In a robot's wrist, a shaft brings the flange's drive to the point where two axes cross; measure everything back from that point. A keyed mitre gear with a 12 mm bore and a mean tooth radius of 15 mm fills 11.5 to 27.5 mm, and a 12 × 21 × 5 thrust bearing behind it, at 28 to 33 past a 0.5 mm shim, takes its push. The shaft runs inside a hollow pinion on 12 mm needle cups at 45 to 55, 80 to 90 and 187 to 197 mm, with a lip seal at 197 to 200. A 12 mm set collar at 200 to 208 keeps it from sliding forward. Its last 14 mm, from 226 to 240, enter a drive tube's spline of module 0.5 and 21 teeth. Torque peaks at 11 N m, speed at 4,400 rpm, in grease, for 800 robots a year.

The gear hangs in front of the first needle cup, so bending rules. At 11 N m its teeth push with about 757 N, 35 mm from the cup's middle: 26,500 / 170 = 156 MPa in a 12 mm bar, and about a third of that at rated torque. 42CrMo4 takes this, so the shaft stays solid and at the needles' full diameter right up to the gear.

It is turned and ground in two fits: 12.01 mm under the gear, which presses on over a 4 mm key, and 11.995 from there back, where needles, seal, thrust bearing and collar go. The cups have no inner rings, so the needles roll on the shaft itself, and 42CrMo4 as quenched and tempered, at about 30 HRC, is too soft for them. So before it is ground, the journal is induction-hardened to about 58 HRC from 40 to 200 mm. That takes in all three cups and the seal, and stops short of the keyway and of the collar, whose screw must still bite. Everything but the gear is put on from the rear, so the spline's tips are kept to 11.5 mm, under the journal. An 8 mm neck of 9.1 mm in front of the spline gives the hob room to run out, and sees 74 MPa in torsion.

CAD program (FreeCAD, mm):

```python
"""J6 wrist shaft, along z. The two axes cross at z = 0 and z runs forward, so distances back from there are negative."""

import math
import FreeCAD as App
import Part
from FreeCAD import Vector

PRESS = 0.01
KEY_DEPTH = 2.5                         # DIN 6885: depth in the shaft
BEVEL_MODULE = 2.5
BEVEL_ADDENDUM = 0.8 * BEVEL_MODULE
MITRE_TEETH, MITRE_FACE = 14, 7
SPLINE_MODULE, SPLINE_PLAY, HOB_RUN_OUT = 0.5, 0.02, 8                  # involute splines, centred on their flanks
SMALL_SPLINE = 21                                                       # teeth
MITRE_BACK = 27.5
PRESSURE_ANGLE = math.radians(20)
CHAMFER = 0.8


def polar(r, angle, z):
    return Vector(r * math.cos(math.radians(angle)), r * math.sin(math.radians(angle)), z)


def half_tooth(module, teeth, backlash, r):
    """Half the angle that an involute tooth fills at a radius."""
    base = module * teeth / 2 * math.cos(PRESSURE_ANGLE)
    slope = math.acos(min(base / r, 1))
    return math.degrees((math.pi * module / 2 - backlash) / (module * teeth) + math.tan(PRESSURE_ANGLE) - PRESSURE_ANGLE - math.tan(slope) + slope)


def spline_gaps(teeth, z0, z1):
    """The room between the teeth; a tooth stands on +x."""
    pitch = SPLINE_MODULE * teeth / 2
    root, tip = pitch - 1.25 * SPLINE_MODULE, pitch + 1.1 * SPLINE_MODULE
    knee = root + 0.35 * SPLINE_MODULE
    foot = pitch * math.cos(PRESSURE_ANGLE)
    half = lambda r: 180 / teeth - half_tooth(SPLINE_MODULE, teeth, SPLINE_PLAY, r)
    low = half(root) - math.degrees(0.25 * SPLINE_MODULE / root)
    z = z0 - 0.5

    def flank(side):
        return [polar(r, side * half(r), z) for r in (tip, (foot + tip) / 2, foot)]

    left, right = flank(1), flank(-1)
    bottom = Part.makePolygon([left[2], polar(knee, half(foot), z), polar(root, low, z),
                               polar(root, -low, z), polar(knee, -half(foot), z), right[2]])
    top = Part.makePolygon([right[0], Vector(tip + 1, 0, z), left[0]])
    wire = Part.Wire([Part.Arc(*left).toShape(), *bottom.Edges, Part.Arc(*reversed(right)).toShape(), *top.Edges])
    gap = Part.Face(wire).extrude(Vector(0, 0, z1 - z0 + 1))
    return [gap.rotated(Vector(0, 0, 0), Vector(0, 0, 1), (k + 0.5) * 360 / teeth) for k in range(teeth)]


def key_shape(shaft, w, key_length, z, length, tight=0):
    """A key's outline, from its seat in the shaft outward."""
    x, r = shaft / 2 - KEY_DEPTH, (w - tight) / 2
    low, high = z - key_length / 2 + r, z + key_length / 2 - r
    a, b, c, d = Vector(x, -r, low), Vector(x, r, low), Vector(x, r, high), Vector(x, -r, high)
    wire = Part.Wire([
        Part.Arc(a, Vector(x, 0, low - r), b).toShape(),
        Part.LineSegment(b, c).toShape(),
        Part.Arc(c, Vector(x, 0, high + r), d).toShape(),
        Part.LineSegment(d, a).toShape(),
    ])
    return Part.Face(wire).extrude(Vector(length, 0, 0))


SHAFT_D = 12
JOURNAL = 11.995                        # induction-hardened to about 58 HRC before grinding, from z = -200 to -40: the needles roll on the shaft itself
SMALL_TIPS = SPLINE_MODULE * (SMALL_SPLINE + 2)
SMALL_NECK = SPLINE_MODULE * (SMALL_SPLINE - 2.5) - 0.15                # the neck that the hob runs out in
J6_ENGAGED = 14                         # J5's is 20: unequal, so that the wrist's two splines are found one after the other
J6_STUB_TAIL = -240
SEAT_D = SHAFT_D + PRESS

# The mitre gear's toe, at its tips. The apex is the origin, and the gear lies below it.
PITCH_CONE = BEVEL_MODULE * math.hypot(MITRE_TEETH, MITRE_TEETH) / 2
MITRE_TOE = (1 - MITRE_FACE / PITCH_CONE) * (BEVEL_ADDENDUM - PITCH_CONE) * math.sqrt(0.5)

spline_end = J6_STUB_TAIL + J6_ENGAGED
neck_end = spline_end + HOB_RUN_OUT
profile = [
    (0, J6_STUB_TAIL),
    (SMALL_TIPS / 2 - CHAMFER, J6_STUB_TAIL),
    (SMALL_TIPS / 2, J6_STUB_TAIL + CHAMFER),
    (SMALL_TIPS / 2, spline_end),
    (SMALL_NECK / 2, spline_end),
    (SMALL_NECK / 2, neck_end),
    (JOURNAL / 2, neck_end),
    (JOURNAL / 2, -MITRE_BACK),
    (SEAT_D / 2, -MITRE_BACK),
    (SEAT_D / 2, MITRE_TOE - CHAMFER),
    (SEAT_D / 2 - CHAMFER, MITRE_TOE),
    (0, MITRE_TOE),
    (0, J6_STUB_TAIL),
]

# Drawn on the -x side, where the seam falls between two teeth
section = Part.Face(Part.makePolygon([Vector(-r, 0, z) for r, z in profile]))
piece = section.revolve(Vector(0, 0, 0), Vector(0, 0, 1), 360)
piece = piece.cut(key_shape(SHAFT_D, 4, 8, -21, 5, PRESS))
piece = piece.cut(spline_gaps(SMALL_SPLINE, J6_STUB_TAIL, spline_end))

result = piece.removeSplitter()
Part.show(result)
```
